A 4 mm harness leaves the hollow shaft of a robot joint and turns over toward a plug on the joint's round circuit board. It needs a fixed hold there, so that the twisting never works on the plug. We use 400 a year.

Heights are from the board's top face; x runs from the joint's axis toward the plug. The board is held by M2.5 screws, two of them at x = 8.25, y = ±14.3, and has no other holes to offer. The plug's socket is 2 mm high, lies along x and opens outward at x = 19.2. Its cores turn up from there.

Round the axis a magnet ring 16 mm across turns, up to 6.4 mm high. The harness may not bend tighter than 12 mm radius. It is held by a cable tie 2.5 mm wide, and pulls with up to 5 N. The finished joint, with your part on it, is pushed through a 44 mm bore.

With no free holes in the board, the part stands under the two screws that are already there. Each foot is 5.5 mm across with a 2.9 mm hole.

From the feet, flanges 1.4 mm thick run 1.2 mm above the board to two legs. The legs carry a deck 7 mm wide and 2 mm thick, with its top at 10.4 mm. The opening beneath is 19 mm wide and 8.4 mm high, so the socket passes under it. Its mouth lies 1.7 mm beyond the deck, and the cores turn up there. The deck starts at x = 10.5, which is 2.5 mm clear of the turning ring. Its farthest corner is 20.9 mm from the axis, so the joint still goes through the 44 mm bore.

Two slots of 3 × 1.5 mm take the tie, one on each side of the harness. A 5 N pull at the harness's height of 12.4 mm bends each flange with 31 N mm, roughly 15 MPa, which nylon stands.

The legs, raised flanges and slots come out of the powder in one piece, without a mould. It stays unpainted.

CAD program (build123d, mm):

```python
"""Lead bridge. Stands under two of the board's screws, over the outgoing socket; x points outward. With eye set to True, the deck also gets an eye over the joint's axis; this part has none."""

import math
from collections import namedtuple
from build123d import *

PITCH = {2.5: 0.45, 3: 0.5, 4: 0.7, 5: 0.8, 6: 1.0, 8: 1.0}
CLEAR = {2.5: 2.9, 3: 3.4, 4: 4.5, 5: 5.5, 6: 6.6}
BRAKE_BOLTS = 33
BOARD_ANGLES = (0, 120, 240)
SPACER_D = 5.5
BUS_ANGLES = (180, 60)
HARNESS_D = 4
BRIDGE_DECK, BRIDGE_HALF, BRIDGE_H, BRIDGE_T, BRIDGE_FOOT = (10.5, 17.5), 11.5, 10.4, 2, (1.2, 1.4)  # its foot is a pad and a flange
TIE_SLOT = (3, 1.5)
SLIP_STUB = (4, 3, 4.5)
UP = (0, 0, 1)
ON = (Align.CENTER, Align.CENTER, Align.MIN)
Holes = namedtuple("Holes", "kind d depth along places")  # kind: drill, ream, sink, tap (blind) or thread (through)


def polar(d, angles, z=0):
    return [(d / 2 * math.cos(math.radians(a)), d / 2 * math.sin(math.radians(a)), z) for a in angles]


def rod(d, length, start, way):
    return Solid.make_cylinder(d / 2, length, Plane(start, z_dir=way))


def cut_holes(*tables):
    """Cuts holes from the piece that is being built. A blind thread has three pitches of core hole under it."""
    tools = []
    for h in tables:
        for p in h.places:
            tools.append(rod(CLEAR[h.d] if h.kind == "sink" else h.d, h.depth, p, h.along))
            if h.kind == "tap":
                tools.append(rod(h.d - PITCH[h.d], h.depth + 3 * PITCH[h.d], p, h.along))
            if h.kind == "sink":
                tools.append(Solid.make_cone(1.12 * h.d, 0, 1.12 * h.d, Plane(p, z_dir=h.along)))
    add(tools, mode=Mode.SUBTRACT)


BRIDGE_FEET = polar(BRAKE_BOLTS, [a - BUS_ANGLES[1] for a in BOARD_ANGLES[:2]])
SADDLE = Pos(sum(BRIDGE_DECK) / 2, 0, BRIDGE_H + HARNESS_D / 2)  # the middle of the harness, where it is tied
eye = False

(x, y, _), (near, far), (pad, flange), leg = BRIDGE_FEET[1], BRIDGE_DECK, BRIDGE_FOOT, BRIDGE_HALF - BRIDGE_T
side = [(x, y + SPACER_D / 2), (x, BRIDGE_HALF), (near, leg)]
with BuildPart() as bridge:
    with Locations(*BRIDGE_FEET):
        Cylinder(SPACER_D / 2, pad + flange, align=ON)
    with BuildSketch(Plane.XY.offset(pad)):
        Polygon((far, BRIDGE_HALF), *side, *((u, -v) for u, v in side[::-1]), (far, -BRIDGE_HALF), align=None)
    extrude(amount=flange)
    with Locations((near, 0, pad)):
        Box(far - near, 2 * BRIDGE_HALF, BRIDGE_H - pad, align=(Align.MIN, Align.CENTER, Align.MIN))
        Box(far - near, 2 * leg, BRIDGE_H - pad - BRIDGE_T, align=(Align.MIN, Align.CENTER, Align.MIN), mode=Mode.SUBTRACT)
    deck = Plane.XY.offset(BRIDGE_H - BRIDGE_T)
    if eye:
        with BuildSketch(deck):
            SlotCenterPoint((near / 2, 0), (0, 0), 2 * SLIP_STUB[0])
            Rectangle(SLIP_STUB[0] + 0.6, SLIP_STUB[1] + 0.4, mode=Mode.SUBTRACT)
        extrude(amount=BRIDGE_T)
    with BuildSketch(deck):
        with Locations((SADDLE.position.X, 0)), GridLocations(0, HARNESS_D + TIE_SLOT[1], 1, 2):
            Rectangle(*TIE_SLOT)
    extrude(amount=BRIDGE_T, mode=Mode.SUBTRACT)
    cut_holes(Holes("drill", CLEAR[2.5], pad + flange, UP, BRIDGE_FEET))

result = bridge.part
```
